For a probe holder on a robot's tool flange, we need a piece that centres the holder's plate on the flange. Screws and a dowel elsewhere carry the load and set the angle.

- Flange: a recess 31.5 H7 across and 6 mm deep.
- Plate: acetal, 4 mm thick, with a reamed 12 mm hole. It must lie flat on the flange's face.
- The piece stays in the plate when the holder is taken off.
- The holder is fitted and removed by hand, often.
- 500 a year.

Two diameters have to run true to each other, which makes this a turned part. I choose 6061 aluminium: it is light and keeps its size better than plastic in a fit that is used often.

The larger diameter is 31.48 mm, a close sliding fit in the recess. It is 5.8 mm thick, so 0.2 mm stays free at the recess floor and the plate, not the disc, rests on the flange.

The spigot is 12.08 mm across. Its 0.08 mm of oversize holds it in the softer acetal without a screw. It is 4 mm long and ends flush with the plate's outer side. Chamfers lead both diameters into their holes. An 8 mm bore runs through the piece and leaves a 2 mm wall in the spigot.

The model, in CadQuery:

```python
"""Centring disc."""

import cadquery as cq

SEAT_PLAY = 0.02  # H7/h6: the disc in the flange's recess
LEAD = 0.5
BREAK = 0.3
TOOL_RECESS = (31.5, 6)
FAN_PLATE = 4
CENTRING_SPIGOT, CENTRING_BORE = 12, 8


def make_centring_disc():
    """It fits the recess of an ISO 9409-1-50 flange and is pressed into the probe plate"""
    r, spigot, back = (TOOL_RECESS[0] - SEAT_PLAY) / 2, CENTRING_SPIGOT / 2 + 0.04, 0.2 - TOOL_RECESS[1]
    return (
        cq.Workplane("XY")
        .circle(r)
        .extrude(back)
        .faces("<Z").edges().chamfer(LEAD)
        .faces(">Z").edges().chamfer(BREAK)
        .faces(">Z").workplane(origin=(0, 0, 0))
        .circle(spigot)
        .extrude(FAN_PLATE)
        .faces(">Z").edges().chamfer(LEAD)
        .faces(">Z").workplane(origin=(0, 0, 0))
        .hole(CENTRING_BORE)
        .faces("<Z or >Z").edges(cq.selectors.RadiusNthSelector(0)).chamfer(BREAK)
    )


result = make_centring_disc()
```
